- Carries 100 A from the cap of a drop-out fuseholder to a terminal, and latches the holder shut.
- Datum: the M10 bolt that clamps it, and the terminal's top face under it. Two 5 mm pins stand 12 mm behind the bolt, 8 mm either side.
- Cap when shut: centred 100 mm ahead, its flat top 21 mm below the datum face. The top is 10.6 mm across, with 45° shoulders widening to 21 mm.
- The cap swings in from the front and must lift the part by itself. It may be 2 mm off centre.
- A coil spring, 22 mm outside and 17.6 mm inside, presses down above the cap with 84 N and needs locating.
- A channel above is 38 mm wide inside and ends 120 mm ahead.
- Outdoors, sometimes still for years.
- 20,000 a year.

The part is conductor, latch and moving arm at once, so it needs a metal that conducts and springs. Phosphor bronze strip, 1.2 × 30 mm, carries 100 A at 2.8 A/mm² and is thin enough to flex. It comes from a progressive die and is silvered.

From the clamp the strip drops at 26° to a flat that lies over the cap. A socket is embossed there, 3 mm deep, 17 mm wide at the mouth and 11 mm at the floor. Its 45° walls match the cap's shoulders, so the cap centres itself from up to 3.2 mm off and can also ride out again. The back of the socket stands up as a boss 17 mm across at its root, which locates the inside of the spring.

Beyond the flat, a 41 mm tip rises at 40°. The arriving cap meets this slope and lifts the strip. The tip starts 118 mm ahead, so it rises in front of the channel's end.

CAD program (build123d, mm):

```python
"""Top contact."""

from math import cos, radians, sin, tan
from build123d import *

TOP_SEAT = 184
BOLT_X = 72
BOLT_HOLE_D = 11
KEY_D = 5
KEYS = [(-12, -8), (-12, 8)]
PIVOT_Z = -203
HOLDER_L = 374
TUBE_X = 172
CAP_TOP = PIVOT_Z + HOLDER_L
STRIP_W = 30
KEYED_END = 20
CORNER = 2.5
BAR_T = 5
TERMINAL_T = 3
CONTACT_T, CONTACT_KNEE_X, CONTACT_SLOPE, TIP_X, TIP_L, TIP_ANGLE = 1.2, 68, 26, 118, 41, 40
DIMPLE_D, DIMPLE_H = 11, 3
TERMINAL_Z = TOP_SEAT + BAR_T
CONTACT_Z = TERMINAL_Z + TERMINAL_T
SPRING_X, SPRING_Z = TUBE_X - BOLT_X, CAP_TOP - DIMPLE_H + CONTACT_T
UP = (Align.CENTER, Align.CENTER, Align.MIN)


def polar(length, angle, start=(0, 0)):
    """The point (x, z) that far from start, the angle counted from +z toward +x."""
    return start[0] + length * sin(radians(angle)), start[1] + length * cos(radians(angle))


def stepped(t, knee, slope):
    """The mid-line of a strip up to a knee that it slopes down to."""
    return [(-KEYED_END, t / 2), (knee[0] - (t / 2 - knee[1]) / tan(radians(slope)), t / 2), knee]


TIP = (TIP_X, SPRING_Z - CONTACT_T / 2 - CONTACT_Z)
CONTACT = (stepped(CONTACT_T, (CONTACT_KNEE_X, TIP[1]), CONTACT_SLOPE) + [TIP, polar(TIP_L, 90 - TIP_ANGLE, TIP)], CONTACT_T, STRIP_W, 6)


def strip(line, t, width, radius, corner=CORNER):
    """A bent strip with rounded ends."""
    with BuildPart() as piece:
        with BuildSketch(Plane.XZ):
            with BuildLine():
                FilletPolyline(line, radius=radius + t / 2)
            trace(line_width=t)
        extrude(amount=width / 2, both=True)
        if corner:
            fillet([piece.edges().sort_by_distance((x, y, z))[0] for x, z in (line[0], line[-1]) for y in (-width / 2, width / 2)], corner)
    return piece.part


with BuildPart() as contact:
    add(strip(*CONTACT, corner=5))
    Hole(BOLT_HOLE_D / 2)
    with Locations(KEYS):
        Hole(KEY_D / 2)
    for z, mode in ((CONTACT_T / 2, Mode.ADD), (-CONTACT_T / 2, Mode.SUBTRACT)):  # socket for the cap, and seat for the spring
        with Locations((SPRING_X, 0, TIP[1] + z)):
            Cone(DIMPLE_D / 2 + DIMPLE_H, DIMPLE_D / 2, DIMPLE_H, align=UP, mode=mode)

result = contact.part
```
